- Joins a camera head to the top of an extruded mast and keeps water out.
- Datum: the centre of the mast's top end.
- Mast: 114 × 100 mm outside, R6 corners, to extrusion tolerance. Its M6 ports lie at ±50 and ±37 mm.
- Head: about 6 kg. A round spigot, 78 mm across, hangs down to 5.5 mm above the datum.
- Between head and collar lies a plastic spacer, 120 × 94 mm with an 80 mm hole. Steel sleeves, 10 mm across, pass through it round the screws and stand on the collar.
- Four M6 screws come from above and reach 26.5 mm below the collar's top face. The ports want at least 12 mm of thread.
- A screwdriver passes upward behind the collar: nothing beyond 64 mm to the rear.
- Outdoors, painted to match. 150 a year.

Two faces with different jobs, a socket below and a seal above, make this a milled block of 6061.

The socket is 5 mm deep and 0.8 mm larger than the mast on every side. That takes the profile's tolerance and leaves room for a bed of sealant. Its wall is 6.2 mm thick.

Above the mast's end the collar is 13 mm thick, so the screws keep 13.5 mm in the ports. Their holes are 6.6 mm. The way for the spigot is 80 mm, 1 mm clear all round.

An O-ring groove in the top face, 84 mm inside, 2.6 mm wide and 1.5 mm deep, squeezes a 2 mm cord by a quarter against the spacer. The outline, 128 × 114 mm, ends 57 mm behind the centre and clears the screwdriver. The top edge is chamfered 1.5 mm.

The part in CadQuery (millimetres):

```python
"""Collar. Its underside is at z = 0, so the mast's top end, the datum, is at z = 5."""

import cadquery as cq

CLEARANCE = {2: 2.4, 3: 3.4, 4: 4.5, 5: 5.5, 6: 6.6, 8: 9}
CORD_GROOVE = (2.6, 1.5)
MAST = (114, 100, 6)
MAST_PORTS = (100, 74)
MAST_ZS = (556, 753)
COLLAR_RING = 84
COLLAR = (128, 114, 10)
COLLAR_ZS = (748, 766)
SOCKET_PLAY = 0.8
HEAD_WAY = 80


def slab(outline, low, high):
    """An upright block on a (width, length, corner radius) outline."""
    width, length, radius = outline
    return (
        cq.Workplane("XY", origin=(0, 0, low))
        .box(width, length, high - low, centered=(True, True, False))
        .edges("|Z")
        .fillet(radius)
    )


MAST_SOCKET = (MAST[0] + 2 * SOCKET_PLAY, MAST[1] + 2 * SOCKET_PLAY, MAST[2] + SOCKET_PLAY)
EDGE_BREAK = 1.5


def ring_groove(bore, z):
    """For an O-ring in a face at the given z."""
    return (
        cq.Workplane("XY", origin=(0, 0, z))
        .circle(bore / 2 + CORD_GROOVE[0])
        .circle(bore / 2)
        .extrude(-CORD_GROOVE[1])
    )


thickness = COLLAR_ZS[1] - COLLAR_ZS[0]

# A plate under the head, with the way for its spigot and four holes for the screws.
part = (
    slab(COLLAR, 0, thickness)
    .faces(">Z")
    .edges()
    .chamfer(EDGE_BREAK)
    .faces(">Z")
    .workplane(origin=(0, 0, 0))
    .hole(HEAD_WAY)
    .rarray(*MAST_PORTS, 2, 2)
    .hole(CLEARANCE[6])
)

part = part.cut(slab(MAST_SOCKET, 0, MAST_ZS[1] - COLLAR_ZS[0]))
socket_rim = part.faces("<Z").val().innerWires()[0]
part = part.newObject(socket_rim.Edges()).chamfer(0.5)

result = part.cut(ring_groove(COLLAR_RING, thickness))
```
